This plate is the floor of a quadcopter's body, and everything hangs on it. We need 100 a year. From its centre, x right and y forward, it takes:
- eight arm cheeks on top, M3 at 48 and 72 mm out along each diagonal, 9.25 mm either side of it
- two leg brackets below, M3 at x ±46.2 and ±59.2, y ±12.5
- four battery posts below, M3 at ±33, ±56
- a power board on spacers above, 45 mm square pattern
- a plug holder above, M3 at ±16, -68.5
- a 55 x 70 mm radio below at ±22, ±30, which needs cooling

Speed controllers are taped flat over the leg brackets. Cables pass down beside the radio. Folded arms hang 80 mm from the centre on the diagonals. A hard landing puts 330 N up at each skid, 142 mm out.

Landing decides the material. The weakest line runs through the cable slots and post holes at x = 33, where 117.6 mm of width is left. At 3 mm thick that is 176 mm³, and 330 N × 109 mm gives 204 MPa, perhaps double at the edge of a hole. 6061 would yield there, so I use 7075-T6 sheet, routed and anodised.

The outline is 140 x 148 mm with its corners cut to 153 mm across, which leaves 3.5 mm to a folded arm. Two slots of 24 x 8 mm let the cables through.

The bracket holes are countersunk from above, because the speed controllers lie on them. The spacer holes are countersunk from below, so that the radio sits flat and the plate draws off its heat. The radio's four holes are tapped M3 in the plate itself, which saves loose nuts inside the body.

The model, in CadQuery:

```python
"""Bottom plate."""

from math import cos, radians, sin, tan
import cadquery as cq

M3, M3_CLEAR, M3_SINK = 3, 3.2, 6.8
BODY_W = 140
BODY_L = 148
BOTTOM_DIAGONAL = 153  # leaves 3.5 to a folded arm socket
BOTTOM_Z = 288
BOTTOM_T = 3
SIDE_SLOT_X, SIDE_SLOT_Y, SIDE_SLOT_L, SLOT_W = 33, -12.5, 24, 8  # cable ways
ARM_ANGLES = (45, 135, 225, 315)
PIVOT_R = 96
CHEEK_V = 9.25
CHEEK_SCREWS = (-48, -24)
SKID_X = 142
FOAM_D = 20
SKID_Z = FOAM_D / 2
SPLAY = 18
LEG_TOP_X = SKID_X - (BOTTOM_Z - SKID_Z) * tan(radians(SPLAY))
BRACKET_SCREWS = [(x, y) for x in (-5.5, 7.5) for y in (-12.5, 12.5)]
POST_X = 33
POST_Y = 56
PLUG_SCREW_X = 16
HOLDER_Y = -68.5
POWER_PATTERN = 45
AIR_SCREW_X = 22
AIR_SCREW_Y = 30
SIDES = (1, -1)


def corners(x, y):
    return [(i * x, j * y) for i in SIDES for j in SIDES]


def turned(points, angle):
    c, s = cos(radians(angle)), sin(radians(angle))
    return [(x * c - y * s, x * s + y * c) for x, y in points]


CHEEK_HOLES = [p for a in ARM_ANGLES for p in turned([(PIVOT_R + u, s * CHEEK_V) for s in SIDES for u in CHEEK_SCREWS], a)]
BRACKET_HOLES = [(s * (LEG_TOP_X + x), y) for s in SIDES for x, y in BRACKET_SCREWS]
SIDE_SLOTS = [(s * SIDE_SLOT_X, SIDE_SLOT_Y) for s in SIDES]
POST_HOLES = corners(POST_X, POST_Y)
POWER_HOLES = corners(POWER_PATTERN / 2, POWER_PATTERN / 2)
HOLDER_HOLES = [(s * PLUG_SCREW_X, HOLDER_Y) for s in SIDES]
AIR_HOLES = corners(AIR_SCREW_X, AIR_SCREW_Y)


def body_outline(diagonal, thickness):
    diamond = (
        cq.Workplane("XY")
        .transformed(rotate=(0, 0, 45))
        .rect(diagonal, diagonal)
        .extrude(thickness)
    )
    return (
        cq.Workplane("XY")
        .rect(BODY_W, BODY_L)
        .extrude(thickness)
        .intersect(diamond)
        .edges("|Z")
        .fillet(6)
    )


plate = (
    body_outline(BOTTOM_DIAGONAL, BOTTOM_T)
    .faces(">Z")
    .workplane(origin=(0, 0, 0))
    .pushPoints(SIDE_SLOTS)
    .slot2D(SIDE_SLOT_L, SLOT_W, 90)
    .cutThruAll()
    .faces(">Z")
    .workplane(origin=(0, 0, 0))
    .pushPoints(CHEEK_HOLES + POST_HOLES + HOLDER_HOLES)
    .hole(M3_CLEAR)
    .faces(">Z")
    .workplane(origin=(0, 0, 0))
    .pushPoints(AIR_HOLES)
    .hole(M3)  # tapped
    .faces(">Z")
    .workplane(origin=(0, 0, 0))
    .pushPoints(BRACKET_HOLES)
    .cskHole(M3_CLEAR, M3_SINK, 90)
    .faces("<Z")
    .workplane(origin=(0, 0, 0))
    .pushPoints(POWER_HOLES)
    .cskHole(M3_CLEAR, M3_SINK, 90)
)

result = plate
```
